Please design the casing that collects the liquid from a centrifugal impeller and stays in the pipework during service. Stations run from the rear joint, positive towards the suction.

- Impeller: 205 mm across, rim at 28 to 44; clockwise seen from the drive end, 40 m³/h. Its eye ends at 83.
- Wear ring: 76.07 mm outside, pressed in at 67 to 82, later pulled out.
- Seal housing: 217.5 mm flange, 7.8 thick, from 0; then a 209.94 mm pilot to 25, with an O-ring at 14 to 18.8 for a 210 H7 bore.
- Rear support: eight M10 screws on 238 mm, first at 22.5° from horizontal, reaching 11 mm in.
- Suction: class 150, 2 in, four 5/8-11 screws on 120.65 mm.
- Discharge, upwards: class 150, 1-1/2 in, 127 mm flange, four 15.9 mm holes on 98.4 mm.
- Base: 136 mm below the axis.

Water and mild chemicals to 100 °C, 12 bar, tested at 18. We need 1,500 a year.

The spiral passage cannot be machined from solid, and the liquid calls for stainless. At 1,500 a year I choose a 316 investment casting round a soluble core, with the fits machined.

The spiral grows 4 mm in radius each quarter turn, and past the tongue the neck opens from about 32 to 40 mm to turn speed into pressure. Its outside reaches 135 mm below the axis, 1 mm clear of the base.

The spiral's wall is 9 mm. The flatter front wall is 11.5 mm, swelling to 14. I estimate 109 MPa at the tongue at 12 bar, so 164 at test, against a yield of 205.

Tapped lugs take the suction screws, so no nuts need room behind a flange. The M10 holes are drilled 17 mm deep and leave 6.5 mm to the spiral. Past the wear ring's shoulder the bore stays at 73 mm for 3 mm, so that a puller can hook behind the ring.

The model, in FreeCAD:

```python
"""Casing."""

import FreeCAD as App
import Part
from FreeCAD import Vector
from math import atan2, cos, inf, radians, sin, sqrt, tan

EDGE = 0.5
RIM_AF, RIM_CORNER, RIM_END = 244, 22, 48
VOLUTE_BACK, VOLUTE_FRONT, VOLUTE_R, VOLUTE_GROWTH = 16, 63, 125, 4  # growth in a quarter turn
WALL, FRONT_WALL, THROAT_BORE = 9, 11.5, 23  # for 12 bar, tested at 18
SWELL, SWELL_R = 2.5, (45, 72, 88, 100)  # of the front wall, behind the lugs
TONGUE_TURN, TONGUE_ARCH = 34, 24
SUCTION_X, SUCTION_FACE_D, SUCTION_D = 91, 92, 60
LUG_X, LUG_R, SUCTION_PCD = 88, 14, 120.65  # class 150, 2 in, with four tapped lugs in place of the full flange
LUG_TAP = (15.875, 25.4 / 11, 21, 26)  # 5/8-11 UNC: diameter, pitch, thread depth, drilled depth
NECK_X, NECK_Y, NECK_D, OUTLET_Z, OUTLET_D = 43, 113, 56, 150, 40
FLANGE_D, FLANGE_T, FLANGE_PCD, FLANGE_HOLE = 127, 19, 98.4, 15.9  # class 150, 1-1/2 in, flat face
LUG_SINK, PORT_EDGE = 17.5, 1  # countersink of the lugs; chamfer of the discharge and its bolt holes
PAD_X, PAD_Y, PAD_H = 71, 140, 72
PLUG_BOSSES, PLUG_BOSS_X, PLUG_BOSS_D = [(-112, 0), (0, -117)], 67, 20
ARROW_R, ARROW_SPAN = 98, 31
CASING_PCD, CASING_TAP = 238, (10, 1.5, 14, 17)  # the holes end well short of the spiral
CASING_BORE, REGISTER_D, REGISTER_L = 210, 218, 8
WEAR_D = 76
WEAR_X = 67
WEAR_L = 15
WEAR_END = 85
HOUSING_FRONT = 25
VOLUTE_X = (VOLUTE_BACK + WALL + VOLUTE_FRONT - FRONT_WALL) / 2

ORIGIN = Vector(0, 0, 0)
X, Y, Z = Vector(1, 0, 0), Vector(0, 1, 0), Vector(0, 0, 1)


def polar(r, angle):
    return r * cos(radians(angle)), r * sin(radians(angle))


def bolt_circle(pcd, count=4):
    """Places that straddle the centre lines."""
    return [polar(pcd / 2, (k + 0.5) * 360 / count) for k in range(count)]


def outline(points):
    """A face from corners (u, v) or (u, v, radius)."""
    corners = []
    for k, (u, v, *radius) in enumerate(points):
        corner = Vector(u, v, 0)
        if not radius:
            corners.append([corner])
            continue
        r = radius[0]
        before, after = points[k - 1], points[(k + 1) % len(points)]
        a = (Vector(before[0], before[1], 0) - corner).normalize()
        b = (Vector(after[0], after[1], 0) - corner).normalize()
        half = a.getAngle(b) / 2
        middle = (a + b).normalize()
        corners.append([corner + a * (r / tan(half)), corner + middle * (r / sin(half) - r), corner + b * (r / tan(half))])
    edges = []
    for k, corner in enumerate(corners):
        edges.append(Part.LineSegment(corners[k - 1][-1], corner[0]).toShape())
        if len(corner) == 3:
            edges.append(Part.Arc(*corner).toShape())
    return Part.Face(Part.Wire(edges))


def turned(points, degrees=360):
    """A solid of revolution about X from corners (x, r) or (x, r, radius)."""
    return outline(points).revolve(ORIGIN, X, degrees)


def prism(points, x0, x1):
    """A prism along X from corners (y, z) or (y, z, radius)."""
    face = outline(points).rotated(ORIGIN, Vector(1, 1, 1), 120)
    return face.translated(Vector(x0, 0, 0)).extrude(Vector(x1 - x0, 0, 0))


def ring(x0, x1, bore, outside, degrees=360):
    return turned([(x0, bore / 2), (x1, bore / 2), (x1, outside / 2), (x0, outside / 2)], degrees)


def tap_drill(d, pitch):
    return round(d - pitch, 1)


def tapped_hole(d, pitch, thread_depth, drilled_depth):
    """A blind hole along +X, with the point of a 140 degree drill."""
    r = tap_drill(d, pitch) / 2
    return turned([(0, 0), (0, d / 2), (thread_depth, d / 2), (thread_depth, r), (drilled_depth, r), (drilled_depth + r * tan(radians(20)), 0)])


def countersink(d):
    """A 90 degree cone along +X."""
    return turned([(0, 0), (0, d / 2), (d / 2, 0)])


def through_hole(d, length, edge):
    """Along +X, chamfered at the mouth by this much and broken where it comes out."""
    r = d / 2
    return turned([(0, 0), (0, r + edge), (edge, r), (length - EDGE, r), (length + EDGE, r + 2 * EDGE), (length + EDGE, 0)])


def middle(edge):
    return edge.valueAt((edge.FirstParameter + edge.LastParameter) / 2)


def edges_at(part, x):
    return [e for e in part.Edges
            if all(abs(p.x - x) < 1e-3 for p in (e.valueAt(e.FirstParameter), middle(e), e.valueAt(e.LastParameter)))]


def join(*solids):
    return solids[0].multiFuse(list(solids[1:])).removeSplitter().Solids[0]


def blend(radius, *solids, above=-inf):
    """Join solids and round the edges where they meet, above this height."""
    whole = join(*solids)
    old = Part.Compound([e for s in solids for e in s.Edges if not e.Degenerated])
    seams = [e for e in whole.Edges
             if not e.Degenerated and middle(e).z > above and Part.Vertex(middle(e)).distToShape(old)[0] > 1e-3]
    return whole.makeFillet(radius, seams)


def volute(inset, back, front, edge):
    """A four-centre spiral that widens the way the impeller turns."""
    h = VOLUTE_GROWTH / 2
    quarters = []
    for k, (y, z) in enumerate([(-h, h), (-h, -h), (h, -h), (h, h)]):
        r = VOLUTE_R - inset + k * VOLUTE_GROWTH
        quarter = turned([(back, 0), (front, 0), (front, r, edge), (back, r, edge)], 90)
        quarters.append(quarter.rotated(ORIGIN, X, 90 * k).translated(Vector(0, y, z)))
    return join(ring(back, front, 0, SUCTION_D), *quarters)


def neck(*ovals):
    """The discharge cone through ovals (x, y, z, width along X, width along Y)."""
    wires = []
    for x, y, z, dx, dy in ovals:
        centre = Vector(x, y, z)
        oval = Part.Ellipse(centre, max(dx, dy) / 2, min(dx, dy) / 2).toShape()
        if dy > dx:
            oval.rotate(centre, Z, 90)
        wires.append(Part.Wire([oval]))
    return Part.makeLoft(wires, True)


def boss(d, start, end):
    """A drafted boss along +X."""
    return turned([(start, 0), (end, 0), (end, d / 2, 1.5), (start, d / 2 + (end - start) / 10)])


def lobes(x, tip, inset):
    """The outline of the round boss and its four lugs, drawn in by the inset."""
    hub, web_r = SUCTION_FACE_D / 2 + 3.5, 10
    slope = atan2(8, tip - 30)
    # one flank of a lug that points along Y: its normal, its direction and its distance from the axis
    normal, along = Vector(0, sin(slope), cos(slope)), Vector(0, cos(slope), -sin(slope))
    flank = normal.dot(Vector(0, 30, LUG_R + 8))
    # centres of the round at the tip and of the round between lug and hub
    nose = Vector(0, tip - LUG_R, (flank - LUG_R - (tip - LUG_R) * sin(slope)) / cos(slope))
    web = normal * (flank + web_r) + along * sqrt((hub + web_r) ** 2 - (flank + web_r) ** 2)
    to_hub = web * (1 / (hub + web_r))
    nose_r, web_r, hub = LUG_R - inset, web_r + inset, hub - inset
    upper = [to_hub * hub, web - (normal + to_hub).normalize() * web_r, web - normal * web_r,
             nose + normal * nose_r, nose + (normal + Y).normalize() * nose_r, nose + Y * nose_r]
    lower = [Vector(0, p.y, -p.z) for p in upper]

    edges = []
    for turn in (45, 135, 225, 315):
        lug = App.Rotation(X, turn)
        a, b, c, d, e, f = [lug.multVec(p) + Vector(x, 0, 0) for p in lower]
        g, h, i, j, k, m = [lug.multVec(p) + Vector(x, 0, 0) for p in upper]
        between = Vector(x, *polar(hub, turn + 45))
        next_lug = App.Rotation(X, turn + 90).multVec(lower[0]) + Vector(x, 0, 0)
        edges += [Part.Arc(a, b, c), Part.LineSegment(c, d), Part.Arc(d, e, f), Part.LineSegment(f, m),
                  Part.Arc(m, k, j), Part.LineSegment(j, i), Part.Arc(i, h, g), Part.Arc(g, between, next_lug)]
    return Part.Wire([e.toShape() for e in edges])


def suction_boss():
    """The round boss and its four lugs, blended into the front wall."""
    tip = SUCTION_PCD / 2 + LUG_R + 1
    draft = (LUG_X - VOLUTE_FRONT) * tan(radians(2))
    inlet = Part.makeLoft([lobes(VOLUTE_FRONT, tip, 0), lobes(LUG_X, tip, draft)], True, True)
    inlet = inlet.makeFillet(2, edges_at(inlet, LUG_X))
    inlet = join(inlet, ring(VOLUTE_FRONT - 2, VOLUTE_FRONT, 0, 2 * tip + 20))
    inlet = inlet.makeFillet(7, [e for e in edges_at(inlet, VOLUTE_FRONT) if e.Length < tip])
    return join(inlet, ring(LUG_X, SUCTION_X, 0, SUCTION_FACE_D))


def rotation_arrow():
    head, tail = 90 + ARROW_SPAN / 2, 90 - ARROW_SPAN / 2
    x0, x1 = VOLUTE_FRONT, VOLUTE_FRONT + 1.2
    shaft = ring(x0, x1, 2 * ARROW_R - 4, 2 * ARROW_R + 4, ARROW_SPAN - 6).rotated(ORIGIN, X, tail + 3)
    point = prism([polar(ARROW_R, head), polar(ARROW_R - 5, head - 5), polar(ARROW_R + 5, head - 5)], x0, x1)
    feathers = prism([polar(ARROW_R + dr, tail + da) for dr, da in [(0, 2), (6, 0), (6, 3), (0, 6), (-6, 3), (-6, 0)]], x0, x1)
    return join(shaft, point, feathers)


def casing_outside():
    body = volute(0, VOLUTE_BACK, VOLUTE_FRONT, 19)
    cone = neck((NECK_X - 1, NECK_Y - 3, 10, 50, 54), (NECK_X, NECK_Y, OUTLET_Z - FLANGE_T, NECK_D, NECK_D))
    body = blend(20, body, cone, above=13)

    pad = Part.makeBox(PAD_X - VOLUTE_BACK + 6, PAD_Y - SUCTION_D / 2, PAD_H, Vector(VOLUTE_BACK - 6, SUCTION_D / 2, -PAD_H / 2))
    pad = pad.makeFillet(5, pad.Edges)
    body = blend(4, body, pad)

    body = blend(2.4, body, *[boss(PLUG_BOSS_D, RIM_END, PLUG_BOSS_X).translated(Vector(0, y, z)) for y, z in PLUG_BOSSES])

    under = OUTLET_Z - FLANGE_T
    flange = Part.makeCylinder(FLANGE_D / 2, FLANGE_T, Vector(NECK_X, NECK_Y, under))
    flange = flange.makeFillet(3, [e for e in flange.Edges if abs(middle(e).z - under) < 0.01])
    body = join(body, flange)
    body = body.makeFillet(4, [e for e in body.Edges if abs(middle(e).z - under) < 0.01 and e.Length < 4 * NECK_D])

    corner = RIM_AF / 2 / cos(radians(22.5))
    rim = prism([(*polar(corner, 22.5 + 45 * k), RIM_CORNER) for k in range(8)], 0, RIM_END)
    rim = rim.makeFillet(14, edges_at(rim, RIM_END))
    rim = rim.makeChamfer(EDGE, edges_at(rim, 0))

    return join(body, rim, suction_boss(), rotation_arrow())


def waterway():
    """The spiral and the neck; a blunt, arched tongue stands where the one leaves the other."""
    front = VOLUTE_FRONT - FRONT_WALL
    water = volute(WALL, VOLUTE_BACK + WALL, front, 12)
    water = water.cut(turned(list(zip((front, front - SWELL, front - SWELL, front), SWELL_R))))
    cone = neck((VOLUTE_X, NECK_Y + 4.5, 0, THROAT_BORE, THROAT_BORE), (NECK_X, NECK_Y, OUTLET_Z, OUTLET_D, OUTLET_D))
    arch = Part.makeCylinder(TONGUE_ARCH / 2, VOLUTE_R + 5 - CASING_BORE / 2,
                             Vector(VOLUTE_X, *polar(CASING_BORE / 2, TONGUE_TURN)), Vector(0, *polar(1, TONGUE_TURN)))
    return join(water, cone, arch)


CASING_BORES = [(0, REGISTER_D / 2), (REGISTER_L, REGISTER_D / 2), (REGISTER_L, CASING_BORE / 2 + 1.5), (REGISTER_L + 4, CASING_BORE / 2),
                (HOUSING_FRONT + 2, CASING_BORE / 2), (HOUSING_FRONT + 2, WEAR_D / 2 + 0.5), (WEAR_X - 2, WEAR_D / 2 + 0.5), (WEAR_X, WEAR_D / 2),
                (WEAR_X + WEAR_L, WEAR_D / 2), (WEAR_X + WEAR_L, WEAR_D / 2 - 1.5), (WEAR_END, WEAR_D / 2 - 1.5), (WEAR_END, SUCTION_D / 2),
                (SUCTION_X - 0.5, SUCTION_D / 2), (SUCTION_X, SUCTION_D / 2 + 0.5)]

casing = casing_outside()
outlet_face = max(casing.Faces, key=lambda f: f.CenterOfMass.z)
casing = casing.makeChamfer(EDGE, edges_at(casing, SUCTION_X) + outlet_face.Edges)
casing = casing.cut(waterway())
casing = casing.cut(turned([(0, 0), *CASING_BORES, (SUCTION_X, 0)]))

holes = [tapped_hole(*CASING_TAP).translated(Vector(0, y, z)) for y, z in bolt_circle(CASING_PCD, 8)]
for y, z in bolt_circle(SUCTION_PCD):
    for hole in (tapped_hole(*LUG_TAP), countersink(LUG_SINK)):
        holes.append(hole.rotated(ORIGIN, Z, 180).translated(Vector(LUG_X, y, z)))
outlet = Vector(NECK_X, NECK_Y, OUTLET_Z)
holes.append(countersink(OUTLET_D + 2 * PORT_EDGE).rotated(ORIGIN, Y, 90).translated(outlet))
for x, y in bolt_circle(FLANGE_PCD):
    holes.append(through_hole(FLANGE_HOLE, FLANGE_T, PORT_EDGE).rotated(ORIGIN, Y, 90).translated(outlet + Vector(x, y, 0)))

result = casing.cut(holes)
Part.show(result)
```
